- Carries the drive into and out of a switch's slider, which is 3 mm steel plate. The same pin is wanted in both places.
- Input: a fork 8 mm thick pushes the pin sideways, between 7.5 and 15.5 mm from the plate's face. The closed cover is 16.5 mm from that face.
- Output: the pin works in an 8.3 mm slot of a 5 mm lever, which lies 3.7 to 8.7 mm from the plate.
- Behind the plate at the output there is 1.8 mm to a wall, along which the slider runs.
- Load: 250 N on the hookstick with a contact stuck gives 250 × 108 / 71.5 = 378 N at the fork. The fork has free travel and meets the pin with a knock.
- Two per switch, 800 a year.

This is a cantilever, and the fork sets its length. The pin stands 15 mm off the plate, so it engages 7.5 mm of the fork's thickness and stays 1.5 mm short of the cover.

The fork's push acts about 11.3 mm out, which bends the 8 mm pin to 378 × 11.3 / 50.3 = 85 MPa at the plate. The tail keeps the full 8 mm for that reason: a 5 mm tail would see 378 × 11.3 / 12.3 = 347 MPa, too much for soft steel.

With no step in diameter to seat the pin, a 14 mm collar does it. It is 1.2 mm thick and stays 2.5 mm clear of the lever.

The tail is peened over behind the plate to a 1.2 mm head, 0.6 mm clear of the wall. C10C allows this without cracking. The pin is turned from bar, as 800 a year don't justify heading tools.

The part in FreeCAD (millimetres):

```python
"""Drive pin."""

import FreeCAD as App
import Part
from FreeCAD import Vector

PLATE = 3
PIN = 8


def turned(z, *steps):
    """A stepped pin from height z upward, by diameter and length."""
    cylinders = []
    for d, length in steps:
        cylinders.append(Part.makeCylinder(d / 2, length, Vector(0, 0, z)))
        z += length
    return cylinders[0].multiFuse(cylinders[1:]).removeSplitter()


def staked(tail, grip, *steps):
    """A pin that stands on a plate at z = 0, its tail peened over behind the plate."""
    return turned(-grip - 1.2, (tail + 2.5, 1.2), (tail, grip), *steps)


result = staked(PIN, PLATE, (14, 1.2), (PIN, 13.8))
Part.show(result)
```
